A small servo pulls a robot finger's tendon. It needs a drum under its standard round horn. Datum: the horn's underside, z down toward the servo.

- The horn is a nylon disc, 20 mm across and 1.3 thick, with a 6.5 mm hub below it. Four rows of 1.1 mm holes lie at radii 4.5, 6.5 and 8.5.
- The servo's top is at z = 3.7.
- The tendon is 0.5 mm braided line. It leaves at z = 1.1 and is tied off above the horn.
- Stall torque is 0.27 N m, which should give at least 28 N of pull. The drum must take up 22 mm within half a turn.
- Nothing may stand out beyond the horn's rim, as the next servo is close.
- 160 a year.

Pull and travel bracket the radius: 28 N at 0.27 N m allows up to 9.6 mm, and 22 mm in half a turn needs at least 7.0. I wind at 8.5, which gives 32 N and uses 148°. That leaves room for flanges of 9.7 mm radius, just inside the horn's rim.

The drum is 3.1 mm high, so it clears the servo by 0.6. Its groove lies between a flat upper flange and a lower one that slopes into it. At this size resin printing is the simple way to get groove and pegs in one piece.

Four 0.8 mm pegs enter the horn's holes at radius 6.5, but only set the angle. The torque goes through a bond between upper flange and roughened horn, at about 0.2 MPa at stall. Bore and pegs have 0.4 and 0.3 mm of play, so that all go in together. A notch in the upper flange lets the tendon rise to the horn's outermost hole, where it is tied.

The model, in FreeCAD:

```python
"""Palm spool. Here z runs up, from the underside of the servo's tabs; the horn's underside lies at z = 10.7."""

import math
import FreeCAD as App
import Part
from FreeCAD import Vector

TIE_HOLE = 1.1
TENDON_D = 0.5
HORN_D, HORN_HUB, HORN_Z, HORN_HOLES = 20, 6.5, (10.7, 12), (4.5, 6.5, 8.5)
SPOOL_FOOT, GROOVE_Z, GROOVE_ROOF = 7.6, 9.6, 9.95
SPOOL_BORE, SPOOL_PEG = HORN_HUB + 0.4, TIE_HOLE - 0.3  # hub and pegs of a printed spool all go in at once
PALM_WIND, CAM_WIND = 8.5, 11  # radius at which each spool winds its tendon


def polar(radius, angle):
    return (radius * math.cos(math.radians(angle)), radius * math.sin(math.radians(angle)))


def block(x, y, z):
    return Part.makeBox(x[1] - x[0], y[1] - y[0], z[1] - z[0], Vector(x[0], y[0], z[0]))


def upright(x, y, z, d):
    return Part.makeCylinder(d / 2, z[1] - z[0], Vector(x, y, z[0]))


def turned(points):
    """Revolves a (radius, height) outline about z."""
    corners = [Vector(r, 0, z) for r, z in points]
    face = Part.Face(Part.makePolygon(corners + corners[:1]))
    return face.revolve(Vector(0, 0, 0), Vector(0, 0, 1), 360)


def horn_holes():
    """Radii and angles of a horn's holes: the tendon is tied in the outermost, a round spool's pegs stand in the next."""
    return HORN_HOLES, (0, 90, 180, 270)


def spool_core():
    """The bore, and the notch through which the tendon rises to its knot in the horn."""
    radii, angles = horn_holes()
    bore = upright(0, 0, (SPOOL_FOOT, HORN_Z[0]), SPOOL_BORE)
    notch = block((radii[-1] - TIE_HOLE / 2, CAM_WIND + 2), (-0.4, 0.4), (GROOVE_Z - 0.4, HORN_Z[0]))
    return [bore, notch]


def make_round_spool():
    """A groove between two flanges. The upper one is bonded to the roughened horn (at stall 0.2 MPa on the palm's 20 mm horn), and the pegs only clock it."""
    wind, flange = PALM_WIND, HORN_D / 2 - 0.3
    root, (radii, angles) = wind - TENDON_D / 2, horn_holes()
    part = turned([(0, SPOOL_FOOT), (flange, SPOOL_FOOT), (flange, SPOOL_FOOT + 0.8), (root, GROOVE_Z - 0.5), (root, GROOVE_ROOF), (flange, GROOVE_ROOF),
                   (flange, HORN_Z[0]), (0, HORN_Z[0])])
    pegs = [upright(*polar(radii[-2], angle), (HORN_Z[0] - 1, HORN_Z[1] - 0.2), SPOOL_PEG) for angle in angles]
    part = part.multiFuse(pegs).removeSplitter()
    for tool in spool_core():
        part = part.cut(tool)
    return part.removeSplitter()


result = make_round_spool()
Part.show(result)
```
